We need the link between elbow and first wrist joint of a 5 kg robot arm, 1,000 a year. Take z along the link and x along the elbow axis; they cross at the origin.

- **Elbow:** the joint's spigot, 108 mm across and 12 long, enters toward −x from x = 52. It has sixteen radial M4 threads at x = 47, the first 11.25° from +y, and a 5 mm pin at +y. The joint's outside is 117 mm across.
- **Wrist:** the next housing's neck starts at z = 297. Its seat is 75 mm across and 9 deep, its outside 83 mm. Twelve radial M3 screws come in at z = 302, the first 15° from −y, and a 4 mm pin at −y.

The upper arm swings past beyond x = 61. The elbow gives 200 N m at peak. A 4.2 mm cable runs inside from joint to joint. The arm is rated IP54.

A closed, hollow elbow with a tube growing out of it suits gravity die casting in A356 round a sand core. The core comes out through the two joint openings, so the outside stays unbroken, and the cable gets the whole hollow.

The wall is 4.5 mm from the elbow to the waist, and thins to 3.9 mm at z = 283, just before the thick wrist end. The tube narrows to 76 mm at z = 160, where 200 N m gives a nominal 200,000 × 38 / 648,500 = 12 MPa.

The elbow's back is a cone only 5 mm deep, so that it leaves the die, with a 28 mm round at its edge.

Only the ends are machined. The elbow gets a 108 mm seat, and a shallow groove in which a ring covers the screw heads. The wrist end gets a spigot that fits the 75 mm seat. Its wall is 12 mm thick, because the pin's hole runs in to a radius of 28.5 mm and should leave 3 mm to the bore. The elbow's pin slot runs along the axis, so the pin sets the angle and not the depth.

CAD program (build123d, mm):

```python
"""Forearm."""

from functools import cache
from build123d import *

FOREARM = 357
WRIST_SIDE = 141
WRIST_STEP = 116
PITCH = {2: 0.4, 2.5: 0.45, 3: 0.5, 4: 0.7, 5: 0.8, 6: 1}  # ISO 261 coarse
CLEAR = {2: 2.4, 2.5: 2.9, 3: 3.4, 4: 4.5, 5: 5.5, 6: 6.6, 8: 9}  # ISO 273 medium
SEAL_CORNER = 1.4  # legs of the corner in which a spigot squeezes its 1 mm O-ring by 18%
EDGE_BREAK = 0.3  # on cut edges that a hand meets
LIP = 1.2
BAND_W = 7.6
GROOVE = 0.4
TICK_L, TICK_W, TICK_DEPTH = 5.5, 1, 0.4  # zero marks on both sides of each turning seam; their width is a cutter's
SEAM_PIN_L, PIN_ROOM = 10, 2  # blind holes run on past their pins, for the reamer's lead
PIN_SLOT_L, PIN_SLOT_W = 1, 0.02  # a slot is so much longer and wider than the pin that clocks a piece by it
FIT = 0.02  # on the radius of pilots, and of the spigots at the seams, which a finish pass holds to 0.02 across
STOCK = 1.5  # on the machined faces of castings
PRINT = 25  # the cores stand out so far
PLATE_T = 8
BEARING_W = 7
ENCODER_H = 9
DISC_FLOAT = 0.7  # from the lifted brake disc's hub to the shaft's shoulder: 0.2 to close, the rest for wear
TRUNK_TURN = 21


class Unit:
    """Levels along the axis that follow from a unit's sizes."""
    own = ()  # the pieces that it doesn't share with its family
    cover, seal_up = 4, 0  # the reducer's back cover

    def __init__(self):
        self.face_z = 2 - self.out  # reducer's output face
        self.end_z = -self.out - self.spigot  # of the output flange
        self.head_z = self.face_z - 6.5  # under the output screws' heads
        self.roller_z, self.cup_z = self.face_z + self.roller_up, self.face_z + self.cup_up
        self.seat_z = self.face_z + self.front  # the reducer's flange lies here
        self.tail_z = self.seat_z + self.depth
        self.input_z = self.face_z + self.length
        self.rotor_z = self.input_z + 1.5
        self.stack_z = self.rotor_z + 2
        self.hub_z = self.input_z + self.hub  # back of the rotor's hub
        self.plate_top = self.deck + PLATE_T
        self.clip_z = self.deck + BEARING_W  # back of the ball bearing
        self.front_z = self.face_z + 0.8  # the shoulder's second ball bearing
        self.disc_z = self.plate_top + 2.5
        self.step_z = self.disc_z - DISC_FLOAT  # the shaft's shoulder
        self.brake_top = self.plate_top + self.brake_h
        self.encoder_top = self.brake_top + ENCODER_H
        self.shaft_end = self.encoder_top - 2
        self.tube_end = self.encoder_top + 2.5
        self.lip_z = self.tube_end + 0.4  # underside of the tube guide's lip

    def piece(self, name):
        return f"{self.name if name in self.own else self.family} {name}"


class Large(Unit):
    """J1 and J3."""
    name = family = "Large"
    ring_r, belly_r, top_r = 58.5, 60.5, 55.5  # crowned barrel
    out, neck, seam, blend = 68, 77, 42, 65  # to the output seam, the neck's end, the cap's seam, the blend's foot
    wall, sleeve_r, deck, land_r, seal_r = 4, 49, 16, 50, 56
    seat_r, spigot, pin_d = 54, 12, 5  # a seam
    seam_n, seam_d, seam_screw, seam_head, seam_thread = 16, 4, 10, 7.5, 7.2  # DIN 965 screws
    size, flange_r, flange_t, bolt_r, bolt, bolt_l = 25, 55, 9, 51, 4, 16  # reducer's flange
    body_r, front, depth, length, teeth_r, spline_t = 45, 21, 26, 52, 32, 3  # reducer
    roller, roller_up, cup_up, boss_r = 6, 10.5, 17.6, 23
    output_r, output_bolt_r, output_bolt, output_n, input_r, hollow_r = 37, 29, 4, 16, 21, 14.5
    stator_r, gap_r, rotor_r, stack, coil, rim = 42.5, 31.5, 25.5, 13, 5.5, 2.2  # motor
    screw, hub, hub_bolt_r, hub_screw, plate_screw, nose = 3, 23.5, 17.75, 30, 14, 28
    stem_r, bore_r, tube_r, bearing_r, groove_r = 12.5, 9.5, 9, 18.5, 11.95  # bearing 6805, DIN 471 groove
    plate_r, plate_bolt_r, pillar_r = 51, 47, 46
    brake_r, brake_h, brake_screw, encoder_r, lead_r = 35.5, 19, 20, 26, 37.5
    hole_r, header_y, cap_boss_r = 10, 35, 4.5  # drive board and cap


class Wrist(Unit):
    """J4 to J6."""
    name = family = "Wrist"
    ring_r, belly_r, top_r = 41.5, 42.5, 40.5
    out, neck, seam, blend = 56, 60, 32, 49
    wall, sleeve_r, deck, land_r, seal_r = 3.6, 35, 11, 35, 40
    seat_r, spigot, pin_d = 37.5, 9, 4
    seam_n, seam_d, seam_screw, seam_head, seam_thread = 12, 3, 8, 6.72, 5.5  # ISO 10642 screws
    size, flange_r, flange_t, bolt_r, bolt, bolt_l = 17, 39, 7, 35.5, 3, 12
    body_r, front, depth, length, teeth_r, spline_t = 31, 20, 20, 46, 22, 3
    roller, roller_up, cup_up, boss_r = 4.5, 10, 16.6, 15.5
    output_r, output_bolt_r, output_bolt, output_n, input_r, hollow_r = 25, 18, 3, 12, 17, 9.5
    stator_r, gap_r, rotor_r, stack, coil, rim = 30, 21.5, 16.5, 10, 4.5, 1.8
    screw, hub, hub_bolt_r, hub_screw, plate_screw, nose = 2.5, 15.5, 13.5, 20, 12, 15
    stem_r, bore_r, tube_r, bearing_r, groove_r = 10, 7.5, 7, 16, 9.5  # bearing 6804, DIN 471 groove
    plate_r, plate_bolt_r, pillar_r = 37, 34, 33
    brake_r, brake_h, brake_screw, encoder_r, lead_r = 24, 14, 16, 22, 26.5
    hole_r, header_y, cap_boss_r = 8, TRUNK_TURN, 3.7


LARGE = Large()
WRIST = Wrist()
ARM_WALL = 4.5
FORE_X = WRIST_SIDE - WRIST_STEP  # forearm's centre beside J1
ELBOW_NECK, ELBOW_BACK, ELBOW_ROUND = LARGE.neck - FORE_X, 52, 28
ELBOW_CROWN = 5  # its back is a flat cone, which leaves the die
FORE_ROOT_R, FORE_WAIST_R, FORE_WAIST_Z = 40, 38, 160
PRESS = -0.02


def outline(points, plane=Plane.XY):
    """A polygon; a third number rounds that corner."""
    with BuildSketch(plane) as sketch:
        with BuildLine():
            Polyline([p[:2] for p in points], close=True)
        make_face()
        for x, y, radius in (p for p in points if len(p) == 3):
            fillet(sketch.vertices().sort_by_distance((x, y))[0], radius)
    return sketch.sketch


def chamfered(points):
    """The corners of a profile in which a third number breaks that corner."""
    corners = []
    for before, p, after in zip(points[-1:] + points[:-1], points, points[1:] + points[:1]):
        here = Vector(p[:2])
        corners += [tuple(here + (Vector(q[:2]) - here).normalized() * p[2])[:2] for q in (before, after)] if len(p) == 3 else [p]
    return corners


def profile(points):
    """Half the section of a turned piece, from (radius, z, chamfer)."""
    return outline(chamfered(points), Plane.XZ)


def turned(points):
    with BuildPart() as part:
        revolve(profile(points), Axis.Z)
    return part.part


def frame(origin, x, z):
    return Plane(origin, x, z).location


def around(radius, z, angles, down=False):
    """Places on a circle, with their z along the axis or against it; a number spaces so many evenly."""
    angles = [(k + 0.5) * 360 / angles for k in range(angles)] if isinstance(angles, int) else angles
    return [Rot(Z=a) * Pos(radius, 0, z) * Rot(X=180 * down) for a in angles]


def radial(radius, z, angles):
    """The same, with their z pointing outward."""
    return [place * Rot(Y=90) for place in around(radius, z, angles)]


@cache
def tapped(d, depth):
    """A blind thread, drilled three pitches deeper."""
    core, end = (d - PITCH[d]) / 2, depth + 3 * PITCH[d]
    return turned([(0, 0), (d / 2, 0), (d / 2, -depth), (core, -depth), (core, -end), (0, -end)])


@cache
def countersunk(d, depth, head=None):
    """A clearance hole for an ISO 10642 screw, or for one with another head."""
    r, rim = CLEAR[d] / 2, head / 2 + 0.03 if head else 1.13 * d
    return turned([(0, 0), (rim, 0), (r, r - rim), (r, -depth), (0, -depth)])


@cache
def tick():
    """A zero mark along x, on a face that looks along z."""
    with BuildPart() as cut:
        with BuildSketch(Plane.XY.offset(-TICK_DEPTH)):
            SlotOverall(TICK_L, TICK_W)
        extrude(amount=2)
    return cut.part


def seam_holes(s, radius):
    """The radial screws of a seam, whose origin is the neck's end, with z pointing out of the neck."""
    return radial(radius, -LIP - BAND_W / 2, s.seam_n)


def seam_pins(s, radius):
    return radial(radius, -LIP - BAND_W / 2, [0])


def pin_slot(s):
    """It runs along the neck, so that the pin clocks the seam and leaves its depth to the spigot's stop."""
    with BuildPart() as cut:
        with BuildSketch(Plane(seam_pins(s, s.seat_r - 1)[0])):
            SlotOverall(s.pin_d + PIN_SLOT_L, s.pin_d + PIN_SLOT_W)
        extrude(amount=SEAM_PIN_L)
    return cut.part


def neck_ticks(s, seam):
    """They meet those of the housing with the arm straight up and the tool's axis parallel to the shoulder's."""
    return [seam * place for place in radial(s.ring_r, -LIP - BAND_W - 1 - TICK_L / 2, (0, 180))]


ELBOW_SEAM, FORE_SEAM = Plane.YZ.offset(ELBOW_NECK).location, frame((0, 0, FOREARM - WRIST.neck), (0, -1, 0), (0, 0, -1))


def neck_stock(s, length=BAND_W):
    """A neck's end as cast."""
    return turned([(0, -length), (s.ring_r + 1, -length), (s.ring_r + 1, STOCK), (0, STOCK)])


def neck_core(s):
    """The core's outline in a neck: the shoulder behind the seat, the seat, and the print."""
    return [(s.seat_r - 3.5, -s.spigot - 3), (s.seat_r - 3.5, STOCK - s.spigot), (s.seat_r - STOCK, STOCK - s.spigot), (s.seat_r - STOCK, PRINT), (0, PRINT)]


def seam_outside(s):
    """From the neck's end over the lip and through the ring's groove."""
    return [(s.ring_r, 0, EDGE_BREAK), (s.ring_r, -LIP), (s.ring_r - GROOVE, -LIP), (s.ring_r - GROOVE, -LIP - BAND_W)]


@cache
def seam_cut(s):
    """What is machined off a neck: the seat for the spigot, the end face, the ring's groove and the screw holes."""
    with BuildPart() as cut:
        revolve(profile([(0, -s.spigot), (s.seat_r, -s.spigot), (s.seat_r, 0, 0.5), *seam_outside(s), (s.ring_r + 3, -LIP - BAND_W), (s.ring_r + 3, 5), (0, 5)]), Axis.Z)
        with Locations(seam_holes(s, s.ring_r - GROOVE + 0.01)):
            add(countersunk(s.seam_d, 5, s.seam_head))
        add(pin_slot(s))
    return cut.part


def spigot_holes(s):
    """The threads and the pin's hole of a spigot, in the frame of its seam."""
    with BuildPart() as cut:
        with Locations(seam_holes(s, s.seat_r)):
            add(tapped(s.seam_d, s.seam_thread))
        with Locations(seam_pins(s, s.ring_r - 1)):
            Cylinder((s.pin_d + PRESS) / 2, SEAM_PIN_L + PIN_ROOM, align=(Align.CENTER, Align.CENTER, Align.MAX))
    return cut.part


def spigot_stock(s):
    """A tube's end as cast, in the frame of its seam."""
    return turned([(0, 0), (s.ring_r, 0), (s.ring_r, -STOCK), (s.seat_r + STOCK, -STOCK), (s.seat_r + STOCK, -s.spigot - STOCK), (0, -s.spigot - STOCK)])


def spigot_profile(s):
    return [(s.seat_r - 14, 0.3 - s.spigot), (s.seat_r - FIT, 0.3 - s.spigot, SEAL_CORNER - FIT - 0.3), (s.seat_r - FIT, 0),
            (s.ring_r - EDGE_BREAK, 0), (s.ring_r + 2, EDGE_BREAK + 2)]


@cache
def spigot_cut(s):
    with BuildPart() as cut:
        revolve(profile([*spigot_profile(s), (s.ring_r + 2, -18), (s.seat_r - 14, -18)]), Axis.Z)
        add(spigot_holes(s))
    return cut.part


def forearm_body(inset, neck, end):
    """The elbow's barrel with the tube on it; neck and end close their profiles."""
    r, back, top = LARGE.ring_r - inset, inset - ELBOW_NECK - ELBOW_BACK, FOREARM - WRIST.neck - 3 * inset
    with BuildPart() as body:
        revolve(outline([(0, back), (r, back + ELBOW_CROWN, ELBOW_ROUND - inset), *neck], Plane((ELBOW_NECK, 0, 0), (0, 0, -1), (0, -1, 0))), Axis.X)
        with BuildSketch(Plane.XZ):
            with BuildLine():
                tube = ThreePointArc((FORE_ROOT_R - inset, 20), (FORE_WAIST_R - inset, FORE_WAIST_Z), (WRIST.ring_r - inset, top))
                Polyline(tube @ 1, *end, (0, 20), tube @ 0)
            make_face()
        revolve(axis=Axis.Z)
    return body.part


def forearm_skin():
    with BuildPart() as skin:
        add(forearm_body(0, [(LARGE.ring_r, -BAND_W), (0, -BAND_W)], [(0, FOREARM - WRIST.neck)]))
        fillet(skin.edges().filter_by(GeomType.BSPLINE), 4)
        add(ELBOW_SEAM * neck_stock(LARGE))
        add(FORE_SEAM * spigot_stock(WRIST))
    return skin.part


def forearm_core():
    r, end = WRIST.seat_r - SEAM_PIN_L - PIN_ROOM, FOREARM - WRIST.neck
    return forearm_body(ARM_WALL, [(LARGE.ring_r - ARM_WALL, -LARGE.spigot - 8), *neck_core(LARGE)], [(r, end - 3), (r, end + WRIST.spigot + PRINT), (0, end + WRIST.spigot + PRINT)])


with BuildPart() as part:
    add(forearm_skin())
    add(forearm_core(), mode=Mode.SUBTRACT)
    add(ELBOW_SEAM * seam_cut(LARGE), mode=Mode.SUBTRACT)
    add(FORE_SEAM * spigot_cut(WRIST), mode=Mode.SUBTRACT)
    with Locations(neck_ticks(LARGE, ELBOW_SEAM)):
        add(tick(), mode=Mode.SUBTRACT)

result = part.part
```
